On a robot tool all hoses and leads from the robot end at one bracket on the side of a column. It holds seven upright fittings: two tube unions with M14 threads and 17 mm nuts, two with M10 threads and 12 mm nuts, and three M10 signal feed-throughs with 12 mm nuts. A socket wrench must reach each nut with the others in place. The column's flat wall has two M4 threads 24 mm apart on a level line, and ends 9 mm behind the rear one. A window in it, 32 mm wide and used only before the bracket is on, reaches from 19 to 91 mm below the threads; its rear edge lies 2.5 mm ahead of the rear thread. A loose 10 mm pin lies in the wall, 11.5 mm behind the front thread and 3 mm lower, and the bracket must keep it in. Someone may tug at any fitting with 50 N. 300 a year are needed.

One bend makes both the wall and the shelf, so I laser-cut the bracket from 2.28 mm 5052-H32 sheet, which bends well at a 2.5 mm radius.

The shelf is 80 mm long and stands out 59 mm. Its fittings lie in rows 16.5, 36 and 51 mm from the column, with centres at least 16.5 mm apart, which leaves room for the wrench. The holes are 0.3 mm over their threads.

The upright part is 52 mm high and covers the loose pin. Its screw holes lie 45 mm above the shelf's underside.

A 50 N tug on the outer row, carried by only half the bend, gives 50 × 51/(40 × 2.28²/6) = 74 N/mm², well within this alloy's strength. The window leaves little wall behind the bend, so the upright part may carry the same moment up to the window's upper edge; over the same 40 mm of width that is again 74 N/mm². The shelf's front corner, where no fitting sits, is cut away.

The model, in build123d:

```python
"""Service bracket.

x runs backward from the bracket's front edge, which lies 6 mm ahead of the front thread; y runs out from the column's wall, and z up from the shelf's underside.
SHELF_Y and every y in the lists of holes count along x.
SHELF_Z, SHELF_TOP and the heights in SHELF_SCREWS are counted from a level on the column 120 mm below that underside.
"""

from build123d import *

CLEAR = {3: 3.4, 4: 4.5, 5: 5.5, 6: 6.6}
SHELF_T, SHELF_R, SHELF_Z, SHELF_TOP = 2.28, 2.5, 120, 172  # sheet, bend, and heights of the shelf's underside and the upright part's top
SHELF_Y, SHELF_OUT, SHELF_CUT, SHELF_SLANT = (0, 80), 59, 30, (51, 51)
SHELF_SCREWS = [(y, 165) for y in (6, 30)]
SHELF_ROWS, PANEL_PLAY = (16.5, 36, 51), 0.3  # out from the wall, with room for a socket wrench on each nut
UNION_AT = [(y, SHELF_ROWS[0]) for y in (41.5, 63.5)]  # air for the tool's gripper, and vacuum
WRIST_UNION_AT = [(y, SHELF_ROWS[1]) for y in (55.5, 72)]  # air that turns the tool level, and air that turns it upright
SOCKET_AT = [(39, SHELF_ROWS[1]), (63, SHELF_ROWS[2]), (22.5, SHELF_ROWS[0])]  # signals: tool upright, tool level, sprue held
UNION, WRIST_UNION = (6, 14, 17, 4), (4, 10, 12, 3)  # tube, thread, across flats, nut's height
SOCKET_THREAD = 10
X = Vector(1, 0, 0)


def bent_strip(radius, thickness, angle, before, after):
    """Side view of a sheet that comes down the y axis and bends toward +x; the bend's centre is the origin."""
    turned = lambda x, y: Vector(x, y).rotate(Axis.Z, angle)
    inner, outer = -radius, -radius - thickness
    with BuildSketch() as strip:
        with BuildLine():
            Polyline((inner, 0), (inner, before), (outer, before), (outer, 0))
            CenterArc((0, 0), -outer, 180, angle)
            Polyline(turned(outer, 0), turned(outer, -after), turned(inner, -after), turned(inner, 0))
            CenterArc((0, 0), -inner, 180, angle)
        make_face()
    return strip.sketch


reach, (front, back) = SHELF_R + SHELF_T, SHELF_Y
side = bent_strip(SHELF_R, SHELF_T, 90, SHELF_TOP - SHELF_Z - reach, SHELF_OUT - reach)
with BuildPart() as bracket:
    extrude(Plane.YZ.offset(front) * Pos(reach, reach) * side, amount=back - front, dir=X)
    with BuildSketch():
        for places, m in ((UNION_AT, UNION[1]), (WRIST_UNION_AT, WRIST_UNION[1]), (SOCKET_AT, SOCKET_THREAD)):
            with Locations(*places):
                Circle((m + PANEL_PLAY) / 2)
        Polygon((front, SHELF_OUT), (front, SHELF_OUT - SHELF_SLANT[1]), (front + SHELF_SLANT[0], SHELF_OUT), align=None)
    extrude(amount=SHELF_T, mode=Mode.SUBTRACT)
    with BuildSketch(Plane.XZ):
        with Locations(*[(y, z - SHELF_Z) for y, z in SHELF_SCREWS]):
            Circle(CLEAR[4] / 2)
        with Locations((back, SHELF_TOP - SHELF_Z)):
            RegularPolygon(SHELF_CUT, 4)
    extrude(amount=-SHELF_T, mode=Mode.SUBTRACT)

result = bracket.part
```
